- A thumb nut that clamps a plastic motor holder under a small robot. It is run on by finger while a driver holds the screw.
- Datum: the nut's bearing face, against a flat plastic flange with a 2.4 mm hole.
- An M2 × 0.4 screw projects 5.9 mm from that flange.
- Tightened to 0.02 N m, which pulls at most 50 N. It is undone when a motor is changed.
- A tyre turns 6.1 mm from the screw's axis.
- To keep ground clearance, nothing may reach more than 11.5 mm below the flange.
- Four in each robot, 20,000 a year.

Fingers must give 0.02 N m in a narrow gap beside a tyre. At 5 mm diameter that takes a pair of 4 N forces, which is easy on a knurl. The nut is 10 mm long, so fingertips can hold it below the flange, and it stays inside the 11.5 mm allowed.

I turn it from free-cutting brass C360. Turning, knurling, drilling and tapping are all done in one chucking. The knurl has 24 teeth, 0.15 mm deep, on three bands 1.6 mm wide, with a 3.8 mm waist between them.

The thread is 7.5 mm deep, so the 5.9 mm screw never bottoms before the flange is clamped. The tapping hole runs right through and lets chips out. Inside its chamfers the face bears on about 12 mm², so 50 N presses the plastic with about 4 MPa.

CAD program (build123d, mm):

```python
"""Post. Knurled thumb nut of the cradle; its bearing face lies at z = 0."""

from build123d import *

UNDER = (Align.CENTER, Align.CENTER, Align.MAX)
POST_D, POST_WAIST_D, POST_L, POST_BAND, POST_CHAMFER = 5, 3.8, 10, 1.6, 0.2
POST_THREAD, POST_PITCH, POST_TAP = 2, 0.4, 7.5
KNURL_TEETH, KNURL_DEPTH = 24, 0.15

with BuildPart() as post:
    Cylinder(POST_WAIST_D / 2, POST_L, align=UNDER)
    with Locations([(0, 0, -band * (POST_L - POST_BAND) / 2) for band in range(3)]):
        Cylinder(POST_D / 2, POST_BAND, align=UNDER)
    chamfer(post.edges().group_by(Axis.Z)[0] + post.edges().group_by(Axis.Z)[-1], POST_CHAMFER)
    with BuildSketch():
        with PolarLocations(POST_D / 2 - KNURL_DEPTH, KNURL_TEETH):
            Polygon((0, 0), (2 * KNURL_DEPTH, -1.7 * KNURL_DEPTH), (2 * KNURL_DEPTH, 1.7 * KNURL_DEPTH), align=None)
    extrude(amount=-POST_L, mode=Mode.SUBTRACT)
    Hole((POST_THREAD - POST_PITCH) / 2)
    CounterSinkHole(POST_THREAD / 2, POST_THREAD / 2 + POST_CHAMFER, depth=POST_TAP, counter_sink_angle=90)

result = post.part
```
